This is the dark front of a small turning sensor head on a drone. It fills the head's window frame and surrounds two infrared diodes.

Datum: the middle of the window, with z 0 on the frame's inner face and z forward (mm). The frame's opening is 17.6 x 11.2 with corner radius 2, and its front is at z 1.25. Behind it the head is 18.8 wide and 12.2 high inside. The diodes stand side by side at x −1.6 and x 1.6, and end at z 1.15. One is 3.0 across, the other 3.3 with its black sleeve. Light from one must not reach the other through this part.

It must not fall out forward when the drone hits something. We need 100,000 a year.

Any clear sheet in front of both diodes would carry light from one to the other. So the diodes pass through the window: a slot of 6.7 x 3.5 mm with round ends takes both, with about 0.1 mm to spare, and they stand 0.7 mm proud of its face.

To keep it from falling out, the window goes in from behind. Its front part, 17.4 x 11.0 mm, enters the frame by 0.45 mm, and a flange of 18.2 x 11.8 mm and 0.8 mm thickness bears on the frame's inner face. The flange is 0.3 mm larger than the opening all round and still fits inside the head. Glue along its lower edge keeps the window from dropping back into the head. The face stays 0.8 mm behind the frame's front, out of the way of scratches.

I use polycarbonate, which stands a knock at this thickness and comes glossy from a polished mould. It is coloured with carbon black, which stops infrared too; many dark dyes let infrared through, and stray light could then enter the bare diode from the side.

The model, in CadQuery:

```python
"""Turret window. Opaque to infrared; its flange lies behind the frame. z = 0 is the frame's inner face, and the window's middle is at x = 0, y = EYE_Z."""

import cadquery as cq

PLAY = 0.1
EYE_Z = 78.8
WINDOW = (17.6, 11.2, 2)
FLANGE = 0.3


def oblong(width, height, r, inset=0.0):
    """The sketch of a rounded rectangle, moved inward by inset."""
    return (
        cq.Sketch()
        .rect(width - 2 * inset, height - 2 * inset)
        .vertices()
        .fillet(r - inset)
        .reset()
    )


plane = cq.Workplane("XY", origin=(0, EYE_Z, 0))

pane = plane.placeSketch(oblong(*WINDOW, inset=PLAY)).extrude(0.45)
flange = plane.placeSketch(oblong(*WINDOW, inset=-FLANGE)).extrude(-0.8)
opening = plane.placeSketch(oblong(6.7, 3.5, 1.7)).extrude(1, both=True)

result = pane.union(flange).cut(opening)
```
